- Upright shaft that swings a robotic fish's tail, ±30° about once a second. Five a year.
- Datum: z from the middle of the shaft, where the motor's axis crosses.
- Ball bearings 12 x 24 x 6 at z ±22 to ±28.
- Lip seals for a 12 mm shaft at z ±29 to ±33, pushed on over the shaft's ends. Water outside, grease inside.
- Bevel wheel: 12 mm bore, z −21.7 to −7, with a 4 x 4 x 10 key centred on z −14.
- Encoder ring: 12 mm bore, resting on a face at z 14.
- Two yoke arms with 7 mm square holes, z ±35 to ±43, each drawn on by an M4 screw and washer.
- Torque: 3 N m steady, 6 N m peak, from the wheel to both arms.

Both ends stand in water and the seals run on bare metal, so the shaft is 316, turned, with its 12 mm journals ground for bearings and lips.

A 15 mm collar from z −7 to 14 gives the wheel and the encoder ring a shoulder each. The keyway is 2.5 deep.

The arms sit on squares of 6.96. If one end had to carry all 6 N m, its square with the M4 hole would see about 90 MPa in shear, under the 120 or so at which 316 yields. Shared, it is half that. A square needs no loose key in the wet.

Outside the journals the ends drop to 10.2 over cones 2.2 long, so the seals' lips ride up without being cut by the squares' corners. The shaft is 85 long and ends 0.5 inside the arms, so that the screws clamp the arms and not the shaft.

The part in build123d (millimetres):

```python
"""Tail shaft."""

from build123d import *

J1_D = 12
J1_LEAD_IN = (10.2, 2.2)  # cone for the seals' lips to DIN 3760: small diameter, length
COLLAR_D, COLLAR = 15, (-7, 14)
KEY, KEY_L, KEY_Z, KEY_DEEP = 4, 10, -14, 2.5  # DIN 6885 key
SQUARE = 7  # the shaft's ends, across flats
ARM_T = 8
ARM_Z = 35
SHAFT_END = ARM_Z + ARM_T - 0.5
PITCH = {3: 0.5, 4: 0.7, 5: 0.8, 6: 1}


def across(x, way=1, y=0, z=0):
    """A plane across the fish that looks aft (or forward, way -1); its y is up."""
    return Plane((x, y, z), x_dir=(0, way, 0), z_dir=(way, 0, 0))


def level(z, way=1, x=0, y=0):
    return Plane((x, y, z), x_dir=(1, 0, 0), z_dir=(0, 0, way))


def outline(points, plane=Plane.XY, radius=0, holes=()):
    """A polygon with rounded corners, less round holes (x, y, diameter)."""
    turning = sum(a[0] * b[1] - b[0] * a[1] for a, b in zip(points, [*points[1:], points[0]]))
    with BuildSketch(plane, mode=Mode.PRIVATE) as sketch:
        Polygon(*(points if turning > 0 else points[::-1]), align=None)
        if radius:
            fillet(sketch.vertices(), radius)
        for x, y, d in holes:
            with Locations((x, y)):
                Circle(d / 2, mode=Mode.SUBTRACT)
    return sketch.sketch


def turned(profile):
    """The section of a turned piece, from (diameter, z)."""
    return outline([(d / 2, z) for d, z in profile], Plane.XZ)


def post(plane, d, height, places=((0, 0),), mode=Mode.ADD):
    """Round bosses that stand on a plane."""
    with Locations(plane), Locations(*places):
        Cylinder(d / 2, height, align=(Align.CENTER, Align.CENTER, Align.MIN), mode=mode)


def holes(plane, d, depth, places=((0, 0),)):
    """Flat holes that go down from a plane."""
    post(plane.offset(-depth), d, depth, places, Mode.SUBTRACT)


def tapped(plane, d, depth, places=((0, 0),)):
    """Blind threads, drilled three pitches deeper."""
    holes(plane, d, depth, places)
    holes(plane, d - PITCH[d], depth + 3 * PITCH[d], places)


with BuildPart() as shaft:
    small, cone = J1_LEAD_IN
    half = [(small - 1, SHAFT_END), (small, SHAFT_END - 0.5), (small, ARM_Z), (J1_D, ARM_Z - cone)]
    revolve(turned([(0, -SHAFT_END), *[(d, -z) for d, z in half], (J1_D, COLLAR[0]), (COLLAR_D, COLLAR[0]), (COLLAR_D, COLLAR[1]), (J1_D, COLLAR[1]), *half[::-1], (0, SHAFT_END)]), Axis.Z)
    for way in (1, -1):
        with BuildSketch(level(way * ARM_Z, way)):
            Circle(J1_D)
            Rectangle(SQUARE - 0.04, SQUARE - 0.04, mode=Mode.SUBTRACT)
        extrude(amount=ARM_T, mode=Mode.SUBTRACT)
        tapped(level(way * SHAFT_END, way), 4, 10)
    with BuildSketch(across(J1_D / 2 - KEY_DEEP, z=KEY_Z)):
        SlotOverall(KEY_L, KEY, rotation=90)
    extrude(amount=KEY, mode=Mode.SUBTRACT)

result = shaft.part
```
